- Job: the lower half of the outer skin round a six-armed drone's centre and arm stubs. Tubes inside carry the flight loads.
- Datum: the centre axis, at the top face of the floor plate on which the skin lies.
- Upper skin: meets this one 42 mm above the datum round the centre.
- Stubs: every 60° from +x. Each holds a 30 mm square tube, its axis 32 mm up, from 152 to 362 mm out.
- Hinge plates: pivot point 396 mm out and 82 mm up, axis leaning 15° outward, underside 3 mm below that point. The skin's edge there runs from 77 mm wide, 6 mm inboard of the pivot, to 51 mm wide, 25 mm outboard.
- Keep clear: pillars at (158, ±52) on each stub; screw heads 199 mm out at 48°, 132°, 228° and 312°, and 11 mm to either side of these; others at (±172, 53) and (±192, 53); 6.3 mm nuts at (±26, -196).
- Outdoors, -15 to 50 °C, rain and sun.
- 100 a year.

This is a large, light cover with no flight load, so I form it from one PC-ABS sheet, then trim and paint it. The wall is drawn 0.85 mm thick, but the sheet starts at 1.5 mm: round a stub, 77 mm of it stretches into about 122 mm of skin, which takes at least 1.35 mm. One open tool serves 100 a year, and a single piece avoids six joints at the stubs.

The shape has to leave that tool. Every section is therefore widest at the seam: a stub is 77 mm wide there and about 50 mm at its underside. Lower edges are blended by 3.5 mm. The flat middle lies on the floor plate, and the stubs' undersides step up by 8 mm before they rise to the hinges.

A star-shaped opening frees the floor. It reaches 202 mm out along each stub, past the pillars and screw heads, but steps back beside the stubs to a hexagon 336 mm across flats, which leaves a rim to bond. Two 9 mm holes clear the nuts that fall under this rim. At the hinges the mouths stay open.

The part in build123d (millimetres):

```python
"""Body lower shell. z = 0 is the ground, 666 mm below the datum. The swivel is a stub's hinge, and the band is the outline of its plates."""

import functools
import math
from build123d import *

ARMS = [60 * k for k in range(6)]
FOLD_X = 396
FOLD_Z = 748
FOLD_LEAN = 15
HUB_LOW = 666
HUB_TOP = 723
FOLD = Pos(FOLD_X, 0, FOLD_Z) * Rot(0, FOLD_LEAN, 0)  # the swivel's frame: z is its axis, z = 0 the top face of the stub's hinge plate


def polar(radius, angle):
    return (radius * math.cos(math.radians(angle)), radius * math.sin(math.radians(angle)))


def turned(spot, angle):
    return tuple(Vector(*spot).rotate(Axis.Z, angle))[:2]


def outline(*corners):
    """A flat face through corners (x, y) or (x, y, radius)."""
    face = Face(Wire.make_polygon([c[:2] for c in corners]))
    for x, y, radius in (c for c in corners if len(c) > 2 and c[2]):
        face = face.fillet_2d(radius, [face.vertices().sort_by_distance((x, y, 0))[0]])
    return face if face.normal_at().Z > 0 else -face


def at(spots, z):
    return [Pos(x, y, z) for x, y, *_ in spots]


SKIN = {"arm": 0.75, "stub": 0.85}
EDGE_BLEND = 3.5
CREASE_LAND = 1.3
MOUTH_LAND = {kind: wall + 0.05 for kind, wall in SKIN.items()}
MOUTH_RIM, MOUTH_R, MOUTH_BOND = 2.5, 10.5, 0.2  # where the sheet runs on over a mouth, a rim of it stays, and is bonded to the band
BAND_INBOARD = (-34, 26)
BAND_CREASE = (-6, 39)
BAND_OUTBOARD = (25, 25.5)
BAND_LOW = -3
BAND_GAP = 0.5
BAND_TOP = 14.5
BAND_LEAN = 14
POD_LOW = 719
POD_END = 931
ARM_END = 958
TIP_RUN = 20
TIP_RISE = 23
HUB_CREASE = 708


def level(x, low, crease, top, *widths):
    """An upright station of a shell: its bottom point, top point, the crease's share of the height, three half widths and the crown."""
    return (x, low, x, top, (crease - low) / (top - low), *widths)


def band_corner(corner, height):
    """A corner of the band at a height over the swivel's face: it moves along its side as the band leans."""
    (x, y), shift = corner, max(height - BAND_GAP, 0) * math.tan(math.radians(BAND_LEAN))
    return x + shift, y + shift * (BAND_CREASE[1] - y) / (BAND_CREASE[0] - x)


def mouth(height, lift=0, low_in=0, top_in=0):
    """The station at which a shell meets the band, square to the swivel's axis, or the one straight over or under it. The end that has a rim is drawn in."""
    outboard, inboard = (tuple(Vector(band_corner(corner, height)) + step)[:2] for corner, step in ((BAND_OUTBOARD, (-low_in, -low_in)), (BAND_INBOARD, (top_in, -top_in))))
    low, top = ((FOLD * Pos(x, 0, height)).position for x, _ in (outboard, inboard))
    return (low.X, low.Z + lift, top.X, top.Z + lift, (outboard[0] - BAND_CREASE[0]) / (outboard[0] - inboard[0]), outboard[1], BAND_CREASE[1], inboard[1], 0)


ARM_ROWS = [
    mouth(BAND_TOP + MOUTH_BOND, low_in=SKIN["arm"]),
    mouth(BAND_TOP + MOUTH_BOND, MOUTH_LAND["arm"]),
    (434, 763, 403, 815, 0.56, 24, 40.5, 29, 0),
    (440, 767, 412, 825.5, 0.53, 24, 41, 30, 0),
    (449, 768, 424, 829, 0.5, 24, 41, 30, 0),
    level(520, 764, 778, 819, 22, 38, 26, 3),
    level(680, 754, 780, 803, 21, 36, 24, 3),
    level(715, 752, 780, 796, 21, 37, 25, 3),
    level(742, 750, 771, 790, 23, 43, 28, 3),
    level(768, 747, 761.5, 785, 27, 51, 33, 3),
    level(778, 733, 758, 783, 23, 54, 35, 3),
    level(789, POD_LOW, 755, 781, 18, 57.5, 37, 3),
    level(804, POD_LOW, 751.5, 778.5, 41, 61.5, 39.5, 3),
    level(825, POD_LOW, 747.5, 775, 55, 65, 42, 3),
    level(850, POD_LOW, 744.5, 771, 60, 66, 44, 3),
    level(879, POD_LOW, 743.5, 767.5, 55, 64.5, 44, 3),
    level(907, POD_LOW, 745, 764, 42, 58, 41, 2.5),
    level(POD_END, POD_LOW, 748, 761.5, 22, 48.5, 35, 2),
    level(POD_END + TIP_RUN, POD_LOW + TIP_RISE, 752, 759, 22, 37, 28, 1),
    level(ARM_END - SKIN["arm"], 749, 753, 756, 22, 32, 25, 0.5),
    level(ARM_END, 749.7, 753, 755.4, 21.6, 31, 24.6, 0.5),
]
ARM_RUNS = [0, 1, 2, 4, 5, 6, 7, 9, 11, 17, 18, 19, 20]  # the stations at which the skin breaks
STUB_ROWS = [
    mouth(BAND_LOW, top_in=SKIN["stub"]),
    mouth(BAND_LOW, -MOUTH_LAND["stub"]),
    (379, 682, 354, 742.5, 0.58, 24, 39, 27, 0),
    (373, 676.5, 340, 728.5, 0.665, 24, 39, 27, 0),
    (364, 674, 317, 722, 0.71, 24, 39, 27, 0),
    level(285, 674, 708, 722, 25, 39, 27, 0),
    level(262, 674, 708, 722, 26, 40, 28, 0),
    level(240, HUB_LOW, HUB_CREASE, HUB_TOP, 33, 48, 34, 0),
    level(222, HUB_LOW, HUB_CREASE, HUB_TOP, 47, 62, 45, 0),
    level(205, HUB_LOW, HUB_CREASE, HUB_TOP, 69, 85, 65, 0),
    level(190, HUB_LOW, HUB_CREASE, HUB_TOP, 94, 110, 89, 0),
    level(175, HUB_LOW, HUB_CREASE, HUB_TOP, 120, 136, 115, 0),
    level(145, HUB_LOW, HUB_CREASE, HUB_TOP, 172, 188, 167, 0),
]
STUB_RUNS = [0, 1, 2, 4, 5, 6, 7, 11, 12]
SHELLS = {"arm": (ARM_ROWS, ARM_RUNS, -1), "stub": (STUB_ROWS, STUB_RUNS, 1)}  # the last: the half whose mouth has a rim
BODY_OPENINGS = {1: [(195, 25), (166, 56), (166, 166 * math.tan(math.radians(30)))], -1: [(202, 58), (168, 64), (168, 168 * math.tan(math.radians(30)))]}
OPENING_R = 9


def station(row, side):
    """A station's plane, with its origin on the crease and its y toward the upper (1) or lower (-1) half, and that half's corners: crease, edge, middle."""
    x0, z0, x1, z1, share, low, crease, top, crown = row
    along = Vector(x1 - x0, 0, z1 - z0)
    plane = Plane(Vector(x0, 0, z0) + along * share, x_dir=(0, 1, 0), z_dir=Vector(0, 1, 0).cross(along * side))
    high = along.length * (1 - share if side > 0 else share)
    return plane, [Vector(crease, 0), Vector(top if side > 0 else low, high), Vector(0, high + crown * (side > 0))]


def half_edges(corners, blend, inside):
    """The skin of half a station, from crease to crease, with its corners blended; inside, the land is blended too."""
    crease, edge, middle = corners
    slope, roof = (edge - crease).normalized(), (middle - edge).normalized()
    land, blend = min(CREASE_LAND, edge.Y / 3), min(blend, (edge - crease).length / 3)
    foot = crease + slope * (land / slope.Y)
    start = [Vector(foot.X, 0), foot, *[foot + slope * land] * inside]
    right = [start, (start[-1], edge - slope * blend), (edge - slope * blend, edge, edge + roof * blend)]
    left = [[Vector(-p.X, p.Y) for p in points[::-1]] for points in right[::-1]]
    return [Edge.make_bezier(*points) for points in (*right, (right[-1][-1], middle + Vector(0, middle.Y - edge.Y), left[0][0]), *left)]


def half_wire(plane, corners, blend=EDGE_BLEND, past=0):
    """Half a station as a closed wire; it reaches past the crease by so much."""
    skin = half_edges(corners, blend, past > 0)
    ends = [skin[-1] @ 1, *(p - Vector(0, past) for p in (skin[-1] @ 1, skin[0] @ 0) if past), skin[0] @ 0]
    return plane * Wire(skin + [Edge.make_line(a, b) for a, b in zip(ends, ends[1:])])


def inset(stations, k, wall):
    """The corners of the room at station k: each facet moves in by the wall, and further where the skin runs aslant."""
    plane, corners = stations[k]
    lines = []
    for i in (0, 1):
        along = (corners[i + 1] - corners[i]).normalized()
        inward = Vector(-along.Y, along.X)
        steps = [plane.to_local_coords(other.from_local_coords((c[i] + c[i + 1]) / 2)) - (corners[i] + corners[i + 1]) / 2 for other, c in stations[max(k - 1, 0):k] + stations[k + 1:k + 2]]
        slant = sum(min(math.hypot(1, s.dot(inward) / s.Z), 2.2) for s in steps) / len(steps)
        lines.append((corners[i] + inward * wall * slant, along))
    (p, a), (q, b) = lines
    return [p - a * (p.Y / a.Y), p + a * ((q - p).cross(b).Z / a.cross(b).Z), q - b * (q.X / b.X)]


def lofted(wires, runs):
    """One solid through the wires, smooth between the stations at which it breaks."""
    parts = [Solid.make_loft(wires[a:b + 1], ruled=b - a == 1) for a, b in zip(runs, runs[1:])]
    return parts[0].fuse(*parts[1:], glue=True).solid()


def stations_of(kind, side):
    return [station(row, side) for row in SHELLS[kind][0]]


@functools.cache
def shell_body(kind, side):
    return lofted([half_wire(*place) for place in stations_of(kind, side)], SHELLS[kind][1])


@functools.cache
def shell_room(kind, side):
    """The hollow of a half shell. It runs out through an open mouth, and ends behind a rim; an arm's tip is shut."""
    (_, runs, rimmed), wall = SHELLS[kind], SKIN[kind]
    stations = stations_of(kind, side)[1:-1 if kind == "arm" else None]
    wires = [half_wire(plane, inset(stations, k, wall), EDGE_BLEND - wall / 2, past=1) for k, (plane, _) in enumerate(stations)]
    breaks = [k for k in runs if k <= len(wires)]
    if side == rimmed:
        return lofted(wires, [k - 1 for k in breaks[1:]])
    return lofted([wires[0].moved(Pos(0, 0, 2 * MOUTH_LAND[kind] * rimmed)), *wires], breaks)


def mouth_window(kind):
    """Seen from above: the opening inside a mouth's rim, which runs out past the crease."""
    x0, _, x1, _, share, low, crease, top, _ = SHELLS[kind][0][0]
    x, (end, half), way = x0 + (x1 - x0) * share, (x0, low) if kind == "arm" else (x1, top), -SHELLS[kind][2]
    right = [(end - way * MOUTH_RIM, half - MOUTH_RIM, MOUTH_R), (x - way * MOUTH_RIM, crease - MOUTH_RIM), (x - way * 20, crease - MOUTH_RIM)]
    return outline(*right, *[(x, -y, *radius) for x, y, *radius in right[::-1]])


HEAD_CLEAR = 9
NOSE_FOOT = [(26, -196), (-26, -196)]


def sector():
    """One stub's sixth of the centre body."""
    reach = polar(2 * FOLD_X, 30)
    with BuildPart() as wedge:
        with BuildSketch(Plane.XY.offset(HUB_LOW - 100)):
            Polygon((0, 0), (reach[0], -reach[1]), reach, align=None)
        extrude(amount=300)
    return wedge.part


def six_round(sixth, holes=()):
    """One solid from six like sixths, sewn together where they were cut; the holes go through whichever they meet."""
    cuts, skin = [Plane.XZ.rotated((0, 0, angle)) for angle in (30, -30)], []
    for angle in ARMS:
        drilled = sixth - [hole.rotate(Axis.Z, -angle) for hole in holes] if holes else sixth
        skin += [face.rotate(Axis.Z, angle) for face in drilled.faces() if all(abs(cut.to_local_coords(face.center()).Z) > 0.001 for cut in cuts)]
    return Solid(Shell(skin))


def star(corners, radius):
    """An outline that is the same at all six stubs, from the corners in the left half of one stub's sixth."""
    sixth = [*[(x, -y) for x, y in corners[-2::-1]], *corners]
    return outline(*[(*turned(corner, a), radius) for a in ARMS for corner in sixth])


SPAR = 30
side = -1

with BuildPart() as stub:
    add(shell_body("stub", side))
    add(shell_room("stub", side), mode=Mode.SUBTRACT)
    add(sector(), mode=Mode.INTERSECT)
    if side > 0:
        extrude(Pos(0, 0, FOLD_Z) * mouth_window("stub"), amount=SPAR, both=True, mode=Mode.SUBTRACT)
    with BuildSketch(Plane.XY.offset(HUB_TOP if side > 0 else HUB_LOW)):
        add(star(BODY_OPENINGS[side], OPENING_R))
    extrude(amount=2 * SKIN["stub"], both=True, mode=Mode.SUBTRACT)

result = six_round(stub.part, [place * Cylinder(HEAD_CLEAR / 2, 4 * SKIN["stub"]) for place in at(NOSE_FOOT, HUB_LOW) if side < 0])
```
